Lower half of a robotic mower's sealed body. Datum: ground under the rear axle; nose toward −x, z up, mm.
- Upper half: joint at z 138, 2.4 cord seal, 13 screws of 3.9.
- Wheel drives: axis x 0, z 104; faces at y ±130; gearboxes of 42; screws ±27 by ±24.
- Caster stems: 8, at (−314, ±112.5), in bushes of 12; the cranked stems turn fully.
- Cutter: axis x −183; motor cup of 64, which slides up and down through the floor; rods of 8 at y ±46, whose feet stop it at z 122; bellows flange at z 112, eight screws on a 108 circle.
- Battery: 85 x 72 x 47, centred on x 0, underside z 46.5, loaded from below; 118 square cover; socket above it at (6, 0), screws at (6, ±13).
- Charging block: under z 100, x −351 to −310; its contacts rise through the floor at x −317, in a rubber plug of 6 x 36.
- Dock's tongue: enters from the front on y 0, over the charging block, into a bay 36 wide at its throat; stop at x −337.5.
- Pick-up coils at (−288, ±30); main board at z 129; tail handle screws at (81.5, ±58), 80 N upward.
- Carries 7.7 kg, and 6 N m from each wheel. Outdoors, hosed.
- 30,000 a year.

So many neighbours with fixed positions call for one moulding, and 30,000 a year pays for the tool. PP with 30% glass is stiff and cheap, and doesn't mind water. Walls are 3.5 mm, and the sides lean 6° so that the deep tub leaves the mould.

The floor lies at z 42 under the battery and steps up to z 100 ahead of it, which leaves room for cutter and casters. The flanks are hollowed around each stem, so that its crank can turn a full circle. Each stem runs in a boss 23 mm tall, tied to the body by four ribs and to a screw lug by a fifth, because a knock at the wheel bends it sideways.

The drive faces look sideways, across the direction of draw, so a slide forms each with its gearbox opening and screw holes. Around the rim a groove 1.9 mm deep squeezes the 2.4 mm cord by 21%. Ribs tie the rim's other screw lugs to the wall.

The part in FreeCAD (millimetres):

```python
"""Lower chassis."""

import math
import FreeCAD as App
import Part
from FreeCAD import Vector

WHEEL_R = 104
SPINDLE_X = -183
CUT_Z, CUT_LOW, CUT_HIGH = 45, 20, 60
STEM_X = -314
STEM_Y = 112.5
DRAFT = 1
BIG, SMALL = (3.9, 3.1, 4.4, 8), (2.9, 2.3, 3.3, 6.2)
WALL = 3.5
RIM_Z = 138
TUB_DRAFT = 6
FLANGE = 6
RIM_PLAN = [(-346, 76), (-255, 84), (-105, 90), (-40, 124), (36, 124), (73, 97)]
RIM_R, FLOOR_Z, NOSE_FLOOR = 20, 42, 100
KEEL = [(-400, NOSE_FLOOR), (-91, NOSE_FLOOR), (-80, 62), (-61, FLOOR_Z), (100, FLOOR_Z)]
RIM_SCREWS = [(-354.5, 52), (-318, 135), (-232, 93.5), (-120, 98), (-68, 119), (60, 117), (81.5, 0)]
OUTRIGGER = [(-341, 70), (-326, 143), (-309, 143), (-246, 86), (-246, 70)]
SOCKET_Z, SOCKET_TOP, BUSH_D = 121, 144, 12
FACET = [(-266, 72), (-249, 56), (-232, 56), (-232, 72)]
PAD_W, PAD_H, PAD_Y, PAD_SCREW, GASKET = 66, 60, 130, (27, 24), 1.2
HATCH = [(-57, 47, 9), (-45, 48, 3), (-44, 59, 5), (44, 59, 5), (45, 48, 3), (57, 46, 9), (58, 36.5, 2), (61, 35, 0.8)]
SEAL_GAP, SPIGOT, SPIGOT_Z = 1.9, 2, (46.9, 48.1, 51.2)      # of the hatch: its step, its seal, its top
HATCH_ENTRY = (1.8, 20)                         # lead-in for the hatch's seal, ISO 3601-2: length, angle
HATCH_T, HATCH_SCREWS = 2.5, [(-39.5, 53.5), (39.5, 53.5)]
WELL_X, WELL_Y, WELL_Z = 43.6, 36.4, 96.1       # battery well
PLUG, PLUG_Z, SOCKET_SCREW = (2.6, 5.9), (96.6, 104.6, 108.6), (6, 13)      # blind-mate connector, off centre so that the pack goes in one way only
MAIN_Z = 129
MAIN_SCREWS = [(-38, 30), (38, 30)]
CABLE_FINS = [(-240, 56), (-122, 56)]
FLOOR_RIBS = [(-262, 74, NOSE_FLOOR + WALL), (-104, 83, NOSE_FLOOR + WALL)]
RECESS_R, RECESS_Z = 60, 112
COIL = (-288, 30)
POT_D = 12
POT_LUG = (10.5, 8, 2)
BLOCK_Z = 88
BLOCK_SCREW = (-336, 27)
BAY, BAY_CEILING = [(-354, 29), (-342, 18), (-328, 18)], [(-348, RIM_Z - 4), (-334, 126)]
SNOUT_Y = 36.5
BAY_STOP = -337.5
CONTACT_X = -317
GROMMET = (3, 18, 101.2, 107)
BAR_SCREW = (81.5, 58)
GEAR_D = 42
BUSH_L = 9
CUP_R = 31
GUIDE_Y = 46
GUIDE_D = 8
GUIDE_Z = (115, 195)
SLEEVE = (147, 174)
RING_SCREW_R = 54


def tan(degrees):
    return math.tan(math.radians(degrees))


def polar(r, degrees):
    return r * math.cos(math.radians(degrees)), r * math.sin(math.radians(degrees))


def both(places):
    """Each place, and its twin on the other side of the mower."""
    return [(x, s * y, *rest) for x, y, *rest in places for s in ((-1, 1) if y else (1,))]


def around(half):
    """A whole outline, anticlockwise, from its half that runs from the nose to the tail."""
    return [(x, -y, *rest) for x, y, *rest in half] + [tuple(p) for p in half[::-1]]


def side_view(points, width=260, grow=0.0):
    """An anticlockwise polygon (x, z, corner radius), drawn out across the mower."""
    return pad(points, -width, width, grow=grow, draft=0).rotated(Vector(0, 0, 0), Vector(1, 0, 0), 90)


def outline(points, z, r=0.0, grow=0.0):
    """An anticlockwise polygon at height z with corners of radius r (or their own, as a third number), grown by an even margin."""
    corners, ends = [Vector(p[0], p[1], z) for p in points], []
    for k, p in enumerate(corners):
        a, b = (p - corners[k - 1]).normalize(), (corners[(k + 1) % len(corners)] - p).normalize()
        turn, radius = math.atan2(a.cross(b).z, a.dot(b)), points[k][2] if len(points[k]) > 2 else r
        out = (a + b).normalize().cross(Vector(0, 0, 1))
        p = p + out * (grow / math.cos(turn / 2))
        radius = max(radius + math.copysign(1, turn) * grow, 0.3) if radius else 0
        leg, bulge = radius * math.tan(abs(turn) / 2), math.copysign(radius, turn) * (1 / math.cos(turn / 2) - 1)
        ends.append((p - a * leg, p - out * bulge, p + b * leg))
    edges = []
    for (start, middle, end), following in zip(ends, ends[1:] + ends[:1]):
        if (start - end).Length > 1e-6:
            edges.append(Part.Arc(start, middle, end).toShape())
        edges.append(Part.LineSegment(end, following[0]).toShape())
    return Part.Wire(edges)


def rect(x0, x1, y0, y1):
    (x0, x1), (y0, y1) = sorted((x0, x1)), sorted((y0, y1))
    return [(x0, y0), (x1, y0), (x1, y1), (x0, y1)]


def pad(points, z0, z1, r=0.0, grow=0.0, draft=DRAFT):
    """That polygon at z0, drawn to z1; it narrows on the way by the draft."""
    if not draft:
        return Part.Face(outline(points, z0, r, grow)).extrude(Vector(0, 0, z1 - z0))
    return Part.makeLoft([outline(points, z0, r, grow), outline(points, z1, r, grow - abs(z1 - z0) * tan(draft))], True, True)


def frame(points, z0, z1, r, inside, outside, draft=0.0):
    """A wall that follows that polygon, between two margins."""
    return pad(points, z0, z1, r, outside, draft).cut(pad(points, z0, z1, r, inside, -draft))


def pin(start, end, d, draft=0.0):
    """A round pin of diameter d at its start."""
    start = Vector(*start)
    way = Vector(*end) - start
    if draft:
        return Part.makeCone(d / 2, d / 2 - way.Length * tan(draft), way.Length, start, way)
    return Part.makeCylinder(d / 2, way.Length, start, way)


def boss(x, y, z0, z1, d, draft=0.7):
    return pin((x, y, z0), (x, y, z1), d, draft)


def bore(x, y, z0, z1, d):
    return pin((x, y, z0), (x, y, z1), d)


def pilot(x, y, z0, z1, screw):
    """A cored hole for a thread-forming screw, which enters at z0."""
    return boss(x, y, z0, z1, screw[1], 0.52)


def ring(r, count=4, start=45):
    return [polar(r, start + k * 360 / count) for k in range(count)]


def rib(a, b, z0, z1, t=1.6):
    """A drafted rib from a to b, rooted at z0 and t thick there."""
    length, thin = math.dist(a, b), abs(z1 - z0) * tan(0.6)
    angle = math.degrees(math.atan2(b[1] - a[1], b[0] - a[0]))
    place = App.Placement(Vector(a[0], a[1], 0), App.Rotation(Vector(0, 0, 1), angle))
    ends = [outline(rect(0, length, -t / 2, t / 2), z0), outline(rect(thin, length - thin, thin - t / 2, t / 2 - thin), z1)]
    return Part.makeLoft(ends, True, True).transformed(place.toMatrix())


def turned(profile):
    """A profile (r, z), or (r, z, corner radius), turned about Z."""
    face = Part.Face(outline(profile, 0)).rotated(Vector(0, 0, 0), Vector(1, 0, 0), 90)
    return face.revolve(Vector(0, 0, 0), Vector(0, 0, 1), 360)


def within(body, shapes):
    """What lies inside the body of each of these shapes."""
    return [s for shape in shapes for s in shape.common(body).Solids]


RIM = around(RIM_PLAN)
WELL = rect(-WELL_X, WELL_X, -WELL_Y, WELL_Y)
SEAT_Z = FLOOR_Z + HATCH_T + GASKET
TRAVEL = (CUT_LOW - CUT_Z, CUT_HIGH - CUT_Z)


def outward(s):
    """The axle line on the left (s = -1) or right side, z pointing outward."""
    return App.Placement(Vector(0, 0, WHEEL_R), App.Rotation(Vector(1, 0, 0), -s * 90)).toMatrix()


def pad_screws():
    return [(a * PAD_SCREW[0], b * PAD_SCREW[1]) for a in (-1, 1) for b in (-1, 1)]


def outrigger(s):
    return [(x, -y) for x, y in OUTRIGGER] if s < 0 else OUTRIGGER[::-1]


def flange(z0, z1, ears):
    """The rim, with its outriggers and an ear (x, y, diameter) for each screw."""
    return [pad(RIM, z0, z1, RIM_R, FLANGE), *(pad(outrigger(s), z0, z1, 7) for s in (-1, 1)), *(boss(x, y, z0, z1, d, DRAFT) for x, y, d in ears)]


def slope_of(face):
    """How far a face lies flat: 1 if level, 0 if upright."""
    u0, u1, v0, v1 = face.ParameterRange
    return abs(face.normalAt((u0 + u1) / 2, (v0 + v1) / 2).z)


def tub(depth=0.0):
    """The lower chassis as one body, with a hollow in each flank for a caster to swivel."""
    keel = [KEEL[0], *((x, z, 10) for x, z in KEEL[1:-1]), KEEL[-1], (KEEL[-1][0], 200), (KEEL[0][0], 200)]
    body = pad(RIM, RIM_Z, FLOOR_Z - 5, RIM_R, -depth, TUB_DRAFT).common(side_view(keel, grow=-depth)).Solids[0]
    floor = [f for f in body.Faces if slope_of(f) > 0.2 and f.CenterOfMass.z < RIM_Z - 1]
    floor_edges = [e for f in floor for e in f.Edges]
    edges = [e for e in floor_edges if sum(e.isSame(other) for other in floor_edges) == 1]
    hollow_flank = turned([(0, 80), (66 + depth, 80), (53 + depth, 114 + depth / 2, 15 + depth), (30 + depth, 131 + depth), (0, 131 + depth)])
    return body.makeFillet(7 - depth, edges).cut([hollow_flank.translated(Vector(x, y, 0)) for x, y in both([(STEM_X, STEM_Y)])])


def grommet(z, grow=0.0):
    """The plug round the tails of the charging contacts, from z up to its top."""
    long, wide, _, top = GROMMET
    return pad(rect(CONTACT_X - long, CONTACT_X + long, -wide, wide), top, z, 2.5, grow, -DRAFT)


def plug(z0, z1, grow=0.0, draft=0.0):
    """The battery's plug, grown by a margin."""
    x = SOCKET_SCREW[0]
    return pad(rect(x - PLUG[0], x + PLUG[0], -PLUG[1], PLUG[1]), z0, z1, 0.5, grow, draft)


def bay(grow=0.0, draft=0.7):
    """The room of the dock's tongue, open to the front and below, grown by a margin."""
    ((x0, y0), (x1, y1), (x2, _)), (front, back) = BAY, BAY_CEILING
    plan = around([(x0 - 6, y0), (x0, y0), (x1, y1, 6), (x2, y1, 2)])
    ceiling = side_view([(x0 - 12, BLOCK_Z - 9), (x2 + 9, BLOCK_Z - 9), (x2 + 9, back[1]), back, front, (x0 - 12, front[1])], grow=grow)
    return pad(plan, BLOCK_Z - 1, RIM_Z, grow=grow + 0.15, draft=draft).common(ceiling).Solids[0]


COILS = [App.Placement(Vector(x, y, NOSE_FLOOR + WALL), App.Rotation(Vector(0, 0, 1), 180)).toMatrix() for x, y in both([COIL])]
RING_SCREWS = ring(RING_SCREW_R, 8, 22.5)


def pot_seat():
    """Socket of a potted coil, and the boss for its lug."""
    reach, high, _ = POT_LUG
    return [boss(0, 0, -1, high, POT_D + 4.6), boss(reach, 0, -1, high, SMALL[3] + 0.4)]


def pot_holes():
    reach, high, _ = POT_LUG
    return [boss(0, 0, 0, high, POT_D + 0.3, -0.6), pilot(reach, 0, high, -0.3, SMALL)]


stems, lugs = both([(STEM_X, STEM_Y)]), both(RIM_SCREWS)
ring_screws, rods = [(SPINDLE_X + x, y) for x, y in RING_SCREWS], both([(SPINDLE_X, GUIDE_Y)])
rod_stop, floor = SLEEVE[0] + TRAVEL[0], NOSE_FLOOR + WALL

chassis = tub().fuse(flange(RIM_Z, RIM_Z - 4, [(x, y, 13) for x, y in lugs + both([BAR_SCREW])])).removeSplitter()

# screw lugs, each tied to the wall; ribbed caster sockets; pads for the axle housings
chassis = chassis.fuse([boss(x, y, RIM_Z - 3, RIM_Z - 16, BIG[3]) for x, y in lugs]
                       + [boss(x, y, RIM_Z - 3, SOCKET_Z, 18.4) for x, y in stems]).removeSplitter()
lug_ribs = []
rim_line = outline(RIM, 0, RIM_R)
for x, y in (lug for lug in lugs if abs(lug[1]) < 130):
    way = rim_line.distToShape(Part.Vertex(x, y, 0))[1][0][0] - Vector(x, y, 0)
    for k in (-1, 0, 1):
        end = polar(way.Length + 3 + 4.5 * abs(k), math.degrees(math.atan2(way.y, way.x)) + 45 * k)
        lug_ribs.append(rib((x, y), (x + end[0], y + end[1]), RIM_Z - 3, RIM_Z - 14 + 2 * abs(k), 1.8))
chassis = chassis.fuse(lug_ribs).removeSplitter()
chassis = chassis.fuse([rib((x, y), (u, math.copysign(v, y)), RIM_Z - 3, RIM_Z - 11, 2.2)
                        for x, y in stems for u, v in ((-336, 70), (-313, 72), (-290, 74), (-256, 79), RIM_SCREWS[1])]).removeSplitter()
seat = [boss(0, 0, PAD_Y, 112, GEAR_D + 7.5, -DRAFT), *(boss(x, y, PAD_Y, 112, BIG[3] - 0.6, -0.7) for x, y in pad_screws())]
above = Part.makeBox(2 * PAD_W, 4 * PAD_Y, 200 - (RIM_Z - 3.5), Vector(-PAD_W, -2 * PAD_Y, RIM_Z - 3.5))
for s in (-1, 1):
    skirt = frame(rect(-PAD_W / 2, PAD_W / 2, s * PAD_H / 2, -s * PAD_H), PAD_Y, 112, 6, -2.8, -0.4, -0.6).transformed(outward(s))
    chassis = chassis.fuse([skirt.cut(above), *(feature.transformed(outward(s)) for feature in seat)]).removeSplitter()

# snout round the dock's bay, cored from below; a flat on the floor
snout = rect(BAY[0][0], BAY[1][0] + 6, -SNOUT_Y, SNOUT_Y)
core = pad(snout, RIM_Z - 4, NOSE_FLOOR - 1, 4, -2.9, -0.7).cut(bay(2, -0.6))
chassis = chassis.fuse(pad(snout, RIM_Z, NOSE_FLOOR, 4, draft=0.7).cut(core)).removeSplitter()
chassis = chassis.fuse(pad(FACET, NOSE_FLOOR + 1, NOSE_FLOOR - 1.5, 2, 1, 30)).removeSplitter()
chassis = chassis.cut(tub(WALL)).removeSplitter()
for s in (-1, 1):
    holes = [boss(0, 0, PAD_Y, 108, GEAR_D + 2.5), *(pilot(x, y, PAD_Y, PAD_Y - (9.4, 13)[s * y > 0], BIG) for x, y in pad_screws())]
    chassis = chassis.cut([h.transformed(outward(s)) for h in holes])

# seat of the hatch, battery well and the posts of the main board
chassis = chassis.fuse([*within(tub(1), [pad(around(HATCH), FLOOR_Z + 1, SEAT_Z + WALL, grow=WALL)]),
                        pad(WELL, WELL_Z + WALL, SEAT_Z, 3, WALL, -DRAFT),
                        pad(WELL, SEAT_Z + 1, SPIGOT_Z[2] + 3, 3, SPIGOT + SEAL_GAP + 3)]).removeSplitter()
chassis = chassis.fuse([boss(x, y, SEAT_Z + 1, SEAT_Z + 11, SMALL[3] + 0.4) for x, y in both(HATCH_SCREWS)]
                       + [boss(x, y, MAIN_Z, WELL_Z + 1, 7, -0.8) for x, y in both(MAIN_SCREWS)]
                       + [boss(x, y, WELL_Z + 1, PLUG_Z[1], SMALL[3] + 0.4) for x, y in both([SOCKET_SCREW])]).removeSplitter()
chassis = chassis.cut([pad(around(HATCH), SEAT_Z, FLOOR_Z - 1, grow=0.3, draft=-DRAFT),
                       pad(WELL, WELL_Z, FLOOR_Z, 3, draft=-DRAFT),
                       plug(WELL_Z - 1, WELL_Z + 4, 2.8, 0.6)]
                      + [pilot(x, y, PLUG_Z[1], WELL_Z, SMALL) for x, y in both([SOCKET_SCREW])])
chassis = chassis.cut([pilot(x, y, SEAT_Z, SEAT_Z + 9, SMALL) for x, y in both(HATCH_SCREWS)]
                      + [pilot(x, y, MAIN_Z, MAIN_Z - 10, SMALL) for x, y in both(MAIN_SCREWS)]
                      + [boss(x, y, WELL_Z - 1, MAIN_Z - 12, 4.2) for x, y in both(MAIN_SCREWS)])

# recess for the bellows, with the feet of the guide rods; sockets for the coils, bosses for the contact block
chassis = chassis.fuse(boss(SPINDLE_X, 0, floor - 1, RECESS_Z + WALL, 2 * (RECESS_R + WALL), 2)).removeSplitter()
chassis = chassis.fuse([boss(x, y, RECESS_Z + 1, RECESS_Z + 10, SMALL[3] + 0.4) for x, y in ring_screws]
                       + [boss(x, y, RECESS_Z + 1, rod_stop, 13.4) for x, y in rods]
                       + [part.transformed(at) for at in COILS for part in pot_seat()]
                       + [boss(x, y, NOSE_FLOOR, floor + 8, SMALL[3] + 0.6) for x, y in both([BLOCK_SCREW])]
                       + [boss(x, y, RIM_Z - 1, SOCKET_TOP, 18.4) for x, y in stems]
                       + [rib((x - 6, y), (x + 6, y), floor - 1, RIM_Z - 4, 2.2) for x, y in both(CABLE_FINS)]).removeSplitter()
chassis = chassis.fuse([grommet(floor - 1, 2.2), *within(tub(1), [bay(WALL - 0.5)])]).removeSplitter()
chassis = chassis.cut(bay().cut(rib((BAY_STOP, 0), (BAY[2][0] + 2, 0), RIM_Z, NOSE_FLOOR, 3.4)))
chassis = chassis.cut([boss(SPINDLE_X, 0, NOSE_FLOOR - 1, RECESS_Z, 2 * RECESS_R + 1, 2),
                       bore(SPINDLE_X, 0, RECESS_Z - 1, RECESS_Z + 4, 2 * CUP_R + 5)])
chassis = chassis.cut([pilot(x, y, RECESS_Z, RECESS_Z + 8, SMALL) for x, y in ring_screws]
                      + [bore(x, y, GUIDE_Z[0], rod_stop, GUIDE_D - 0.06) for x, y in rods]
                      + [hole.transformed(at) for at in COILS for hole in pot_holes()]
                      + [pilot(x, y, NOSE_FLOOR, floor + 6, SMALL) for x, y in both([BLOCK_SCREW])]
                      + [grommet(NOSE_FLOOR - 1, -0.1)])

# ribs across the floor
hatch_room = pad(around(HATCH), FLOOR_Z, SEAT_Z + 1, grow=1)
chassis = chassis.fuse([rib((x, -y), (x, y), z - 1, z + 8, 2.4) for x, y, z in FLOOR_RIBS]
                       + [rib((0, s * (WELL_Y + 2)), (0, s * 113), FLOOR_Z + WALL - 1, 66, 2.4).cut(hatch_room) for s in (-1, 1)]).removeSplitter()

# seat of the hatch's seal with its lead-in, seats of the caster bushes, groove of the rim seal, screw holes
chassis = chassis.cut(pad(WELL, SPIGOT_Z[2] + 0.3, FLOOR_Z, 3, SPIGOT + SEAL_GAP - 0.12, -2))
entry, slope = HATCH_ENTRY
chassis = chassis.cut(pad(WELL, SEAT_Z + entry, SEAT_Z - 1, 3, SPIGOT + SEAL_GAP, -slope))
middle = (SOCKET_Z + SOCKET_TOP) / 2
chassis = chassis.cut([h for x, y in stems for h in (bore(x, y, SOCKET_Z, SOCKET_Z + BUSH_L, BUSH_D),
                                                     bore(x, y, SOCKET_TOP, SOCKET_TOP - BUSH_L, BUSH_D),
                                                     boss(x, y, middle + 4, middle - 4, 11))])
chassis = chassis.cut(frame(RIM, RIM_Z, RIM_Z - SEAL_GAP, RIM_R, 0, 3, DRAFT))
chassis = chassis.cut([pilot(x, y, RIM_Z, RIM_Z - 14, BIG) for x, y in lugs]
                      + [bore(x, y, RIM_Z, RIM_Z - 5, BIG[2]) for x, y in both([BAR_SCREW])])

result = chassis.removeSplitter()
Part.show(result)
```
